A lift truck's mast runs on eight rollers, and each needs a stub axle: 960 a year. The stub is fixed for good in a 25 mm hole in a 15 mm steel plate. It carries a bought roller bearing with a 35 mm bore, 27 mm wide, whose inner ring is 48 mm across at the face; the outer ring turns right beside it. The roller presses radially with up to 20 kN. A plastic pad takes the side thrust. It is pressed into the stub's free end by a 12 mm pin, 8.5 mm long, of which 7 enter the stub behind 1.5 mm of shims, and needs 3.8 mm for itself and its shims. The opposite track's web stands 35 mm from the plate's face. Slow rolling, greased, in sand dust.

The stub has to weld to structural plate, so it is turned from S355. The roller's seat comes first, then the spigot.

The spigot is 24.9 mm in diameter and 12 long, and centres the stub in its hole. A shoulder of 44 mm, 4 mm thick, bears on the plate and keeps the roller off it. It is smaller than the 48 mm inner ring, so it never rubs on the turning one. The seat measures 35.02 mm, a light press fit, and ends 31 mm from the plate, level with the bearing. That leaves 4 mm to the opposite web for shims and pad.

The load acts 13.5 mm beyond the shoulder: 20 kN x 13.5 mm / 4209 mm³ = 64 MPa in the 35 mm section. The pad's hole is 12 mm wide and only 10 deep, so the stub is solid where it bends most. That is at the plate's face, where the lever is 17.5 mm. The 24.9 mm spigot alone would see 20 kN x 17.5 mm / 1516 mm³ = 231 MPa there: under the 335 MPa at which S355 bar of this thickness yields, but too much for a sharp corner that is loaded again and again. It is also 0.1 mm loose in its hole, so a 3 mm fillet weld all round the shoulder has to take the load. In its throat of 2.1 mm that makes 20 kN x 17.5 mm / 3193 mm³ = 110 MPa. The weld bears this safely once, but it is the weak spot: a fillet weld's root stands 36 MPa two million times, and 110 MPa only some 70 000 times. For more full lifts than that, the shoulder's lower edge must get a 3 mm bevel, which doubles the throat.

CAD program (OpenSCAD, mm):

```openscad
// Roller stub. z = 0 is the face of the plate that it is welded to; the roller's seat points up.

$fn = 96;
eps = 0.01;

MAST_ROLLER_BORE = 35;
STUB_SPIGOT = 25;
STUB_SHOULDER = 4;
STUB_END = 31;

r = MAST_ROLLER_BORE / 2 + 0.01;
s = STUB_SPIGOT / 2 - 0.05;

module stub() {
    difference() {
        rotate_extrude()
            polygon([
                [0, -12], [s - 1, -12], [s, -11], [s, 0],
                [22, 0], [22, STUB_SHOULDER], [r, STUB_SHOULDER],
                [r, STUB_END - 1], [r - 1, STUB_END], [0, STUB_END]
            ]);
        translate([0, 0, STUB_END - 10])
            cylinder(d = 12, h = 10 + eps);
    }
}

stub();
```
